A drone's electronics sit in a bay above a deck, and this part closes the bay from below and carries the circuit board. Positions are from the hub's axis.

- Deck: round opening of 212 mm. Twelve blind M4 nuts sit at radius 115 mm, 30° apart from 15°, and stand 1.4 mm below the deck. A foam ring is squeezed to that height.
- The part comes up through a 286 mm opening in the belly.
- Circuit board on top: four M3 screws from below at (±55, ±32). Board and radios weigh under 1 kg.
- Two live 44 V battery terminals, 14 mm across, pass down at (77, -42) and (77, 30), each in a grommet for an 18 mm hole and a 2 mm panel.
- A barometer inside must feel the outside pressure, but no spray may enter. Expect up to 0.01 bar across the part.
- 80 a year.

Live terminals pass through this plate, so it should insulate. Phenolic laminate does, stays flat, and is drilled and routed in one setting.

The load is small: 0.01 bar on the 212 mm opening is 35 N, shared by twelve screws. A 2 mm sheet carries that and suits the grommets. What matters is an even squeeze on the foam. The screws stand 60 mm apart, and the plate stops against the nuts, so tightening can't crush the seal.

The disc is 248 mm across. It laps the deck's opening by 18 mm all round, room for foam and screws, and still clears the belly opening by 19 mm.

Inside the seal are four 3.4 mm holes for the board and two of 18 mm for the grommets. One 4.5 mm hole, at (-80, 40), is the barometer's vent; a stick-on membrane over it passes air and stops liquid.

The model, in FreeCAD:

```python
"""Hatch."""

import math
import FreeCAD as App
import Part
from FreeCAD import Vector

CLEAR = {3: 3.4, 4: 4.5, 5: 5.5, 6: 6.6, 8: 9}  # clearance holes, ISO 273
THIN_LAMINATE = 2
HATCH_D, HATCH_SCREW_R, HATCH_SCREWS = 248, 115, 12
BAY_VENT = (-80, 40)
POSTS = [(x, y) for x in (-55, 55) for y in (-32, 32)]
TERMINAL_X = 77
TERMINAL_Y = (-42, 30)
TERMINAL_GROMMET = (18, 14, 22)


def polar(radius, angle):
    return radius * math.cos(math.radians(angle)), radius * math.sin(math.radians(angle))


def holes(points, diameter):
    return [Part.makeCylinder(diameter / 2, THIN_LAMINATE + 2, Vector(x, y, -1)) for x, y in points]


HATCH_HOLES = [polar(HATCH_SCREW_R, (k + 0.5) * 360 / HATCH_SCREWS) for k in range(HATCH_SCREWS)]
TERMINALS = [(TERMINAL_X, y) for y in TERMINAL_Y]  # plus, minus

hatch = Part.makeCylinder(HATCH_D / 2, THIN_LAMINATE)
hatch = hatch.cut(
    holes(HATCH_HOLES + [BAY_VENT], CLEAR[4])
    + holes(POSTS, CLEAR[3])
    + holes(TERMINALS, TERMINAL_GROMMET[0])
)

result = hatch
Part.show(result)
```
